A driven wheel on a 100 kg robot turns on a fixed axle and is pulled round by a roller chain. The part wanted joins wheel, sprocket and bearings.

Datum: the axle's shoulder, positive outboard.
- The axle is 20 mm in diameter from 0 to 78, with a 25 mm collar inboard. A washer clamps the inner rings at 79.
- Bearings: two 6004 (20 x 42 x 12), the first against the shoulder. A spacer, 25 mm across and 55 mm long, stands between their inner rings. A 25 x 42 x 7 lip seal runs on the collar.
- The sprocket is 5 mm thick, centred at -3, with a 52.3 mm bore and four M6 screws on a 70 mm circle.
- The rim's disc seats at 71, with a 52.4 mm bore and four M8 bolts on a 70 mm circle.
- A chain guard with a 92 mm hole passes over it. The guard's back reaches to -16.
- Load: 490 N at 71.5; 36 N m peak torque.
- Wet floors. Four a year.

Everything here is round about one axis, so it is turned from 6061 bar in two set-ups. The bolt holes are tapped in a jig.

The wheel's load acts at 71.5. I put the second bearing at the outer end, centred at 73, so it takes about 480 of the 490 N and the first bearing is left mainly with the chain's pull. Each outer ring seats against a shoulder left by the 36 mm bore. The inner seat runs on to the hub's end and takes the lip seal too. The outer end has no seal, and on wet floors an open bearing would take in water there: the outer one is a 6004-2RS, which has the same size and a seal on each side. Its seals begin at about 24.6 mm across, so the 25 mm spacer and the washer, which is 26 mm across, could rub on them. I ask the designer of these two to chamfer the edges that meet this bearing, by 0.5 mm on the spacer and 1 mm on the washer; both then bear on the inner ring up to 24 mm.

Two flanges, 88 mm across and 12 mm thick, carry sprocket and rim and pass the guard's hole with 2 mm all round. Beyond each flange a 52 mm pilot centres its part, so the screws only clamp and drive. Between the flanges the barrel drops to 54 mm, which still leaves a 9 mm wall. The hub is 87 mm long and ends 8 mm clear of the guard's back.

The model, in CadQuery:

```python
"""Wheel hub, along z from its inboard end, positive outboard; the axle's shoulder lies at z = 8."""

import cadquery as cq

LEAD_IN = 0.5
SEATED = 0.02  # comes off the bore that holds a bearing's outer ring: N7
HUB_L = 87
HUB_FLANGE = 88
HUB_BARREL = 54
HUB_PILOT = 52
HUB_BORE = 36
HUB_PCD = 70
HUB_SPROCKET_FACE, HUB_RIM_FACE, HUB_FLANGE_T = 7.5, 79, 12
SEAL_W = 7  # lip seal 25 x 42 x 7
HUB_BEARING_AT = SEAL_W + 1
BEARINGS = {"6004": (20, 42, 12)}


def half_section(points):
    """The sketch of a turned piece from (diameter, z) pairs."""
    return cq.Workplane("XZ").polyline([(d / 2, z) for d, z in points]).close()


HUB_SEAT, HUB_SEAT_W = BEARINGS["6004"][1] - SEATED, BEARINGS["6004"][2]  # the outer bearing is a 6004-2RS, of the same size
HUB_WAIST = (HUB_SPROCKET_FACE + HUB_FLANGE_T, HUB_RIM_FACE - HUB_FLANGE_T)
HUB_OUTSIDE = [(HUB_PILOT - 1, 0), (HUB_PILOT, LEAD_IN), (HUB_PILOT, HUB_SPROCKET_FACE), (HUB_FLANGE, HUB_SPROCKET_FACE), (HUB_FLANGE, HUB_WAIST[0]), (HUB_BARREL, HUB_WAIST[0]),
               (HUB_BARREL, HUB_WAIST[1]), (HUB_FLANGE, HUB_WAIST[1]), (HUB_FLANGE, HUB_RIM_FACE), (HUB_PILOT, HUB_RIM_FACE), (HUB_PILOT, HUB_L - LEAD_IN), (HUB_PILOT - 1, HUB_L)]
HUB_INSIDE = [(HUB_SEAT + 1, HUB_L), (HUB_SEAT, HUB_L - LEAD_IN), (HUB_SEAT, HUB_L - HUB_SEAT_W), (HUB_BORE, HUB_L - HUB_SEAT_W), (HUB_BORE, HUB_BEARING_AT + HUB_SEAT_W),
              (HUB_SEAT, HUB_BEARING_AT + HUB_SEAT_W), (HUB_SEAT, LEAD_IN), (HUB_SEAT + 1, 0)]
WHEEL_HUB = HUB_OUTSIDE + HUB_INSIDE

hub = half_section(WHEEL_HUB).revolve(360, (0, 0), (0, 1))

# tapped holes: M6 for the sprocket, M8 for the rim
sprocket = cq.Workplane("XY", origin=(0, 0, HUB_SPROCKET_FACE)).polarArray(HUB_PCD / 2, 0, 360, 4).circle(6 / 2).extrude(HUB_FLANGE_T)
rim = cq.Workplane("XY", origin=(0, 0, HUB_RIM_FACE)).polarArray(HUB_PCD / 2, 45, 360, 4).circle(8 / 2).extrude(-HUB_FLANGE_T)

result = hub.cut(sprocket).cut(rim)
```
